A fermenter's stirrer motor stands on this column and lifts off with it before the vessel is sterilised. Heights count from the column's seat.

- Below: a 32 mm seat with a spigot of 26.92 mm, 35 mm high. The column goes on and off by hand.
- Above: the motor's flange, 89 mm up, with a 29 mm recess 3.2 mm deep.
- Inside: a 19 mm coupling turns. A slit in the spigot, 6 mm wide and from 18 to 31 mm up at 256°, shows it, and the column must leave that slit open to view.
- Clamp boss at 8.5 mm and 0°: 14 mm across, its flat inner end 16.5 mm from the axis. An M6 key passes through it to the spigot and is tightened to 0.4 N m.
- Guide boss at 30 mm and 0°: 8 mm across, its inner end 14.6 mm from the axis. An M4 screw passes through it into the spigot.
- Load: 0.2 N m of motor torque and a drive of 0.9 kg.
- Wiped with ethanol, never autoclaved.
- 200 a year.

The column must put the motor in line with the shaft each time it is set down. It is turned from 304, which is enough for a part that is only wiped.

The socket is 27 mm, which gives 0.08 mm of play on the spigot. At 36 mm deep it is 1 mm deeper than the spigot is high, so the column rests on its seat. A 1 mm lead-in helps it on. Flange and bosses are welded on, and heat can distort a 2.5 mm wall, so the socket is bored to size afterwards.

The tube is 32 mm outside, like the seat. Its 25 mm bore clears the coupling by 3 mm. At the clamp a collar of 36 × 17 mm is needed, since the boss ends outside the 32 mm tube. It leaves 3 mm of metal under the boss, whose weld takes the key's 400 / (0.2 × 6) = 333 N.

On top a 28.9 mm spigot, 3 mm high, centres the flange. A window of 12 × 27 mm opens the side at 244°.

CAD program (CadQuery, mm):

```python
"""Column."""

import math

import cadquery as cq

EDGE = 0.5
CLEAR = {3: 3.4, 4: 4.5, 5: 5.5, 6: 6.6}  # clearance holes for metric screws, by size
NECK_H = 34
SPIGOT_D = 27
SPIGOT_H = 69
COLUMN_D = 32
COLUMN_H = 89
COLUMN_BORE = 25
COLLAR_D = 36
COLLAR_H = 17
COLUMN_SPIGOT_D, COLUMN_SPIGOT_H = 29, 3
WINDOW_AT, WINDOW_W, WINDOW_Z, WINDOW_H = 244, 12, 18, 27
KEY_Z = COLLAR_H / 2
BOSS_D = 14
BOSS_R = 16.5
GUIDE_Z = 30
GUIDE_R = 19.2
GUIDE_BOSS_D = 8
GUIDE_BOSS_L = 4.6
SOCKET_L = SPIGOT_H - NECK_H + 1


def rod(d, z0, z1):
    return cq.Workplane("XY", origin=(0, 0, z0)).circle(d / 2).extrude(z1 - z0)


def radial(angle, z, r=0):
    """A place on a round piece's side, with z pointing outward and y up."""
    c, s = math.cos(math.radians(angle)), math.sin(math.radians(angle))
    return cq.Workplane(cq.Plane(origin=(r * c, r * s, z), xDir=(-s, c, 0), normal=(c, s, 0)))


socket = SPIGOT_D

column = (
    rod(COLLAR_D, 0, COLLAR_H)
    .edges("%CIRCLE")
    .chamfer(EDGE)
    .union(rod(COLUMN_D, 0, COLUMN_H))
    .union(rod(COLUMN_SPIGOT_D - 0.1, 0, COLUMN_H + COLUMN_SPIGOT_H))
    .cut(rod(COLUMN_BORE, 0, COLUMN_H + COLUMN_SPIGOT_H))
    .cut(rod(socket, 0, SOCKET_L))
)
column = (
    column.faces("<Z")
    .edges(cq.selectors.RadiusNthSelector(0))
    .chamfer((SPIGOT_D + 2 - socket) / 2)
)

key_hole = radial(0, KEY_Z).circle(CLEAR[6] / 2).extrude(COLLAR_D)
key_seat = radial(0, KEY_Z, BOSS_R).circle((BOSS_D + 0.25) / 2).extrude(COLLAR_D - BOSS_R)
column = column.cut(key_hole).cut(key_seat)

guide_seat_r = GUIDE_R - GUIDE_BOSS_L
guide_hole = radial(0, GUIDE_Z).circle(CLEAR[4] / 2).extrude(COLUMN_D)
guide_seat = (
    radial(0, GUIDE_Z, guide_seat_r)
    .circle((GUIDE_BOSS_D + 0.1) / 2)
    .extrude(COLUMN_D - guide_seat_r)
)
column = column.cut(guide_hole).cut(guide_seat)

window = (
    radial(WINDOW_AT, WINDOW_Z + WINDOW_H / 2)
    .placeSketch(cq.Sketch().rect(WINDOW_W, WINDOW_H).vertices().fillet(3))
    .extrude(COLUMN_D)
)

result = column.cut(window)
```
